- A 13 kg battery slides in and out of a steel bay on two of these, by hand, often with grit about.
- Datum: the bay's floor (2 mm steel, reachable from below) and its middle line.
- The battery is 184 mm wide and 300 mm long; its underside must run 11.5 mm above the floor.
- It has to meet a socket at the far end that gathers 3 mm of misalignment, so the rails also steer it sideways.
- The bay's walls are 104 mm from the middle. Lengthwise there are 346 mm from the floor's edge at the mouth to the socket's plate.
- Jolts of 3 g put 190 N on each rail.
- The person loading it can't see the rails, and may start several millimetres low or to one side.
- -10 to 40 °C, damp. 300 a year.

Acetal slides on painted steel without grease, which would only collect the grit, and it doesn't swell much in the damp. The load is trivial for it: 190 N over a strip some 20 mm wide and 300 mm long.

Each rail is a strip 344 mm long and 30 mm wide, with an 8 mm lip along its outer edge. The lip leaves the battery 0.3 mm on each side, well inside what the socket gathers.

For blind loading, the first 22 mm of the running face ramps up by 5 mm. The lip starts only after that and closes in by another 5 mm over the next 22 mm, so the pack is first lifted, then centred.

Ramp and flare are at both ends, so one piece serves left and right. At 300 a year it is milled from strip; an extrusion would need a die and still have to be milled at the ends. Three M4 threads take screws from below.

The part in CadQuery (millimetres):

```python
"""Battery rail. About its middle screw, with the guide lip toward +y. At both ends a ramp lifts the pack and a flare centres it, so one piece serves both sides."""

import cadquery as cq

BAY_Z = 100
BAY_T = 2
BATTERY = (300, 184, 132)
BATTERY_Z = 113.5
SLIDE_X, SLIDE_Y, SLIDE_PITCH, SLIDE_PLAY, SLIDE_RAMP = (-190, 154), 82, 140, 0.3, (22, 5)

half, guide, top = (SLIDE_X[1] - SLIDE_X[0]) / 2, BATTERY[1] / 2 + SLIDE_PLAY - SLIDE_Y, BATTERY_Z - BAY_Z - BAY_T
run, drop = SLIDE_RAMP

lip = (
    cq.Workplane("XY")
    .polyline([(run - half, 19), (run - half, guide + drop), (2 * run - half, guide), (half - 2 * run, guide), (half - run, guide + drop), (half - run, 19)])
    .close()
    .extrude(top + 8)
)

rail = (
    cq.Workplane("XZ", origin=(0, 19, 0))
    .polyline([(-half, 0), (half, 0), (half, top - drop), (half - run, top), (run - half, top), (-half, top - drop)])
    .close()
    .extrude(30)
    .union(lip)
    .copyWorkplane(cq.Workplane("XY"))
    .pushPoints([(k * SLIDE_PITCH, 0) for k in (-1, 0, 1)])
    .circle(4 / 2)
    .cutBlind(top)  # M4
)

result = rail
```
